This part is the middle of a 0.5 kW servo motor's housing. It holds the stator and joins the two end brackets. Datum: centre of the front face, z toward the output shaft; the rear face is at z = -68.

- Stator: 120.1 mm outside, from z = -18.5 to -42.5, inserted from behind. It must stay centred and fixed at 7.16 N m from cold to 120 °C.
- Front bracket: spigot 118.96 mm; rear bracket: spigot 120.96 mm. Both are 5.5 mm long and carry O-rings.
- At each end, four M5 screws on a 137 mm circle at 30° and every 90° on, reaching up to 11.4 mm in, and a 3 mm dowel at (54, 37.8), half its 8 mm length in this part.
- Bending at the front joint: 68 N m.
- Stay inside a 130 mm square, and clear 13 mm screw heads on the diagonals of a 145 mm circle.
- Sheds about 40 W to air. 20,000 a year.

The section is constant along the motor, so I extrude it in 6063-T6 and saw it to 68 mm. Its cross shape fills the 130 mm square at 129.5 mm, and R12 reliefs clear the mounting screws. Grooves add cooling surface. Those above and below deepen from 2 to 6 mm as the round bore falls away, leaving at least 2.2 mm of wall, at the rear mouth's chamfer.

One chucking bores 119, 120 and 121 mm in steps, which keeps both spigots and the stator in line. The stator passes the rear bore and stops on the 119 mm shoulder.

Its 0.1 mm shrink fit would let go after about 69 K, because aluminium outgrows the steel. A 12 mm wide, 0.15 mm deep band between the two lands therefore takes epoxy, cured hot while the frame is expanded.

M5 threads are 13 mm deep. The dowel holes are 2.99 mm, so the pins stay in the frame. The outside is painted black.

The part in FreeCAD (millimetres):

```python
"""Frame."""

import math

import FreeCAD as App
import Part
from FreeCAD import Vector

BODY, ARM_W, RELIEF_R, ARM_R = 129.5, 83, 12, 1.2
FRONT_L = 17.5
FRAME_L = 68
FRAME_Z = -FRONT_L
FIN_GROOVE_W, FIN_PITCH, FIN_FIRST = 4, 6, 9.2
FIN_DEPTHS = (2, 3, 4.5, 6)  # deeper where the bore falls away
SIDE_GROOVE_W, SIDE_GROOVE_AT, SIDE_GROOVE_DEPTH, SIDE_GROOVE_R = 8, 25.5, 5, 2
GROOVE_R = 0.6
TIE_PCD, TIE_ANGLE = 137, 30
FRONT_BORE, STATOR_D, REAR_BORE = 119, 120, 121  # the frame's stepped bore
BOND_L, BOND_T = 12, 0.1  # a band for epoxy in the middle of the stator's seat
DOWEL_D = 3
DOWEL_DEPTH = 5
DOWEL_AT = (54, 37.8)
DOWEL_PRESS = 0.01
LEAD_IN = 0.5
PITCH = {2.5: 0.45, 3: 0.5, 4: 0.7, 5: 0.8}
DRILL_POINT, MOUTH = 140, 0.3
TIE_TAP = (5, 13, 16)
SHEETS = 48
SHEET_T = 0.5
STACK_Z = -36
SHRINK_FIT = 0.1
STACK_L = SHEETS * SHEET_T
STACK_MID = STACK_Z - STACK_L / 2


def ring_of(radius, count, start=0):
    angles = [math.radians(start + 360 * k / count) for k in range(count)]
    return [(radius * math.cos(a), radius * math.sin(a)) for a in angles]


def slope(angle):
    return math.tan(math.radians(angle))


TIES = ring_of(TIE_PCD / 2, 4, TIE_ANGLE)


def revolved(points):
    """A closed outline of (radius, z), revolved about the Z axis."""
    outline = [Vector(r, 0, z) for r, z in points]
    face = Part.Face(Part.makePolygon(outline + outline[:1]))
    return face.revolve(Vector(0, 0, 0), Vector(0, 0, 1), 360)


def inside_of(contour):
    """What the lathe takes out of a bore whose contour starts at the mouth."""
    return revolved([(0, contour[0][1]), *contour, (0, contour[-1][1])])


def hole(d, depth, thread=None):
    """A drilled hole from z = 0 down, with a chamfered mouth; thread: (diameter, depth) at its top."""
    wide, deep = thread or (d, None)
    steps = [(wide / 2, -deep), (d / 2, -deep)] if thread else []
    point = d / 2 / slope(DRILL_POINT / 2)
    return revolved([(0, 0), (wide / 2 + MOUTH, 0), (wide / 2, -MOUTH), *steps, (d / 2, -depth), (0, -depth - point)])


def tapped(size, deep, drilled):
    return hole(size - PITCH[size], drilled, (size, deep))


def dowel_hole():
    return hole(DOWEL_D - DOWEL_PRESS, DOWEL_DEPTH)


def rounded_outline(corners):
    """A closed face through square corners of (x, y, corner radius)."""
    points = [Vector(x, y, 0) for x, y, _ in corners]
    arcs = []
    for k, (_, _, radius) in enumerate(corners):
        p = points[k]
        back = (points[k - 1] - p).normalize()
        ahead = (points[(k + 1) % len(points)] - p).normalize()
        middle = p + (back + ahead) * (radius * (1 - math.sqrt(0.5)))
        arcs.append((p + back * radius, middle, p + ahead * radius))
    edges = []
    for k, arc in enumerate(arcs):
        edges.append(Part.LineSegment(arcs[k - 1][2], arc[0]).toShape())
        edges.append(Part.Arc(*arc).toShape())
    return Part.Face(Part.Wire(edges))


STATOR_SEAT_Z = STACK_Z - FRAME_Z
FRAME_BORES = [(REAR_BORE / 2 + LEAD_IN, -FRAME_L), (REAR_BORE / 2, -FRAME_L + 1), (REAR_BORE / 2, STATOR_SEAT_Z - STACK_L - 3), (STATOR_D / 2, STATOR_SEAT_Z - STACK_L - 1),
               (STATOR_D / 2, STATOR_SEAT_Z), (FRONT_BORE / 2, STATOR_SEAT_Z), (FRONT_BORE / 2, -1), (FRONT_BORE / 2 + LEAD_IN, 0)]
BOND_D, BOND_Z = STATOR_D + SHRINK_FIT + 2 * BOND_T, STACK_MID - FRAME_Z
BOND_BAND = [(STATOR_D / 2, BOND_Z - BOND_L / 2), (BOND_D / 2, BOND_Z - BOND_L / 2 + SHEET_T), (BOND_D / 2, BOND_Z + BOND_L / 2 - SHEET_T), (STATOR_D / 2, BOND_Z + BOND_L / 2)]


def frame_profile():
    """The extruded section's outside: eight grooves above and below, two in each side."""
    side, arm = BODY / 2, ARM_W / 2
    low, high = SIDE_GROOVE_AT - SIDE_GROOVE_W / 2, SIDE_GROOVE_AT + SIDE_GROOVE_W / 2
    floor = side - SIDE_GROOVE_DEPTH
    # one quarter, from the X axis round to the Y axis
    quarter = [(side, low, ARM_R), (floor, low, SIDE_GROOVE_R), (floor, high, SIDE_GROOVE_R), (side, high, ARM_R),
               (side, arm, ARM_R), (arm, arm, RELIEF_R), (arm, side, ARM_R)]
    for k, depth in reversed(list(enumerate(FIN_DEPTHS))):
        x = FIN_FIRST + k * FIN_PITCH
        outer, inner = x + FIN_GROOVE_W / 2, x - FIN_GROOVE_W / 2
        quarter += [(outer, side, GROOVE_R), (outer, side - depth, GROOVE_R),
                    (inner, side - depth, GROOVE_R), (inner, side, GROOVE_R)]
    half = quarter + [(-x, y, r) for x, y, r in reversed(quarter)]
    return rounded_outline(half + [(-x, -y, r) for x, y, r in half])


frame = frame_profile().extrude(Vector(0, 0, -FRAME_L))
frame = frame.cut(inside_of(FRAME_BORES[:4] + BOND_BAND + FRAME_BORES[4:]))

holes = []
for z, turn in ((0, 0), (-FRAME_L, 180)):
    rotation = App.Rotation(Vector(1, 0, 0), turn)
    for x, y in TIES:
        holes.append(tapped(*TIE_TAP).transformed(App.Placement(Vector(x, y, z), rotation).toMatrix()))
    holes.append(dowel_hole().transformed(App.Placement(Vector(*DOWEL_AT, z), rotation).toMatrix()))

result = frame.cut(holes)
Part.show(result)
```
